- Closes one half of an engine's belt guard from behind, so that nobody reaches the belt from there. Crank and fan pulleys are already on; the charging alternator comes later.
- Datum: the crankshaft's axis; sizes are (outward, up) in mm.
- It lies on the engine's front cover. A damper, 330 mm across, turns at 1,500 rpm 8 mm in front of that face.
- The guard's front half ends at 395 outward, and at −185 and 555 up. The other back plate ends at −1 outward.
- Through the plane pass: the crankshaft, 150 across, at (0, 0); the fan's spindle, 108, at (0, 420); guard posts, 24, at (80, 210) and (185, −40).
- The charging alternator, 144 across in this plane and 152 behind it, is at (300, 230); its foot spans 162 to 260 outward, 165 to 295 up. Both slide 18 inward and 12 outward for the belt.
- M8 threads: (135, 135), (50, 270).
- 120 a year.

Only 8 mm is free between cover and damper, so this is a flat plate: 2 mm DC01, laser-cut and powder-coated, which leaves 6 mm to the spinning damper. Both bolts lie outside the damper's 165 mm radius, so their heads are clear too.

With the pulleys on, the plate can only come in from the side. Shafts and posts therefore enter through its inner edge. Half-rounds of 80 and 59 mm radius clear the crankshaft and the spindle by about 5 mm. Two slots, 26 mm wide, run in from the same edge and pass the 24 mm posts.

The charging alternator is fitted afterwards, through the plate. Its opening is longer than its body and foot by the 18 mm and 12 mm of belt travel, so the belt can be changed and tensioned with the plate in place.

That opening alone does not keep fingers from the belt. Beside the alternator's body it stays up to 13 mm wide (385 − 372), and the belt runs only 50 mm in front of the plate; ISO 13857 asks for 120 mm behind a slot of that width. So the plate has four M6 x 12 press-in studs, pointing back, at 250 and 350 outward, 130 and 330 up; they go in before the coating, with their threads capped. They hold two 2 mm closing plates, one from above and one from below, put on once the belt is tight: half-rounds of 77 mm radius leave 5 mm round the body, and slotted holes let them follow it. Behind a slot of 5 mm the standard asks for only 10 mm.

The closing plates are asked of the belt guard's designer: 180 x 115 mm each, from 210 to 390 outward, meeting at 230 up, with slots 7 x 22 mm that let them move 3 mm inward and 12 mm outward. They so stay clear of the engine's boss behind the alternator's foot, which reaches 205 outward. Until both are on, the belt can be reached, and the engine must not run.

The outline is 394 x 740 mm, to match the guard's front half. Two 9 mm holes take the bolts, and four 6 mm holes the studs.

The part in CadQuery (millimetres):

```python
"""Far guard back."""

import cadquery as cq

FAR = 1  # this half lies on the +Y side, and starts 1 mm from the crankshaft's axis
T, BEND = 2, 4  # sheet, and the radius of the plate's outer corners
CHARGE_WHEEL = (300, 230, 40)
FAN_WHEEL = (0, 420, 110)
GUARD_BOLTS = ((-145, 210), (-125, -150), (80, 210), (185, -40))
GUARD_BOSS_D = 24
GUARD_Y = (-185, 395)
GUARD_Z = (-185, 555)
GUARD_BACK_BOLTS = ((135, 135), (50, 270))
CLOSING_STUDS = ((250, 130), (350, 130), (250, 330), (350, 330))  # M6 x 12, pressed in to point back: they hold the closing plates round the charging alternator
BELT_SLACK, BELT_TAKE_UP = 18, 12  # the charging alternator slides in to take the belt, and out to tension it


def guard_back():
    """Half of the belt guard's back: it slides in from the side, behind the pulleys."""
    slot = GUARD_BOSS_D + 2
    y0, y1 = FAR, GUARD_Y[1]
    z0, z1 = GUARD_Z
    back = (
        cq.Workplane("YZ", origin=(-T, 0, 0))
        .moveTo((y0 + y1) / 2, (z0 + z1) / 2)
        .rect(y1 - y0, z1 - z0)
        .extrude(T)
        .edges("|X")
        .fillet(BEND)
        .moveTo(0, 0)
        .circle(160 / 2)
        .extrude(T, combine="cut")
        .moveTo(*FAN_WHEEL[:2])
        .circle(118 / 2)
        .extrude(T, combine="cut")
    )
    for y, z in GUARD_BOLTS:
        if y > 0:
            back = back.moveTo(0, z).slot2D(2 * y + slot, slot).extrude(T, combine="cut")
    back = back.pushPoints(GUARD_BACK_BOLTS).circle(9 / 2).extrude(T, combine="cut")
    return back.pushPoints(CLOSING_STUDS).circle(6 / 2).extrude(T, combine="cut")


y, z, _ = CHARGE_WHEEL
wheel_y0, wheel_y1 = y - 78 - BELT_SLACK, y + 73 + BELT_TAKE_UP
body_y0, body_y1 = 160 - BELT_SLACK, 262 + BELT_TAKE_UP

wheel_slot = (
    cq.Workplane("YZ", origin=(-T, 0, 0))
    .moveTo((wheel_y0 + wheel_y1) / 2, z)
    .slot2D(wheel_y1 - wheel_y0, 2 * 78)
    .extrude(T)
)
body_slot = (
    cq.Workplane("YZ", origin=(-T, 0, 0))
    .moveTo((body_y0 + body_y1) / 2, (163 + 297) / 2)
    .rect(body_y1 - body_y0, 297 - 163)
    .extrude(T)
    .edges("|X")
    .fillet(16)
)

result = guard_back().cut(wheel_slot).cut(body_slot)
```
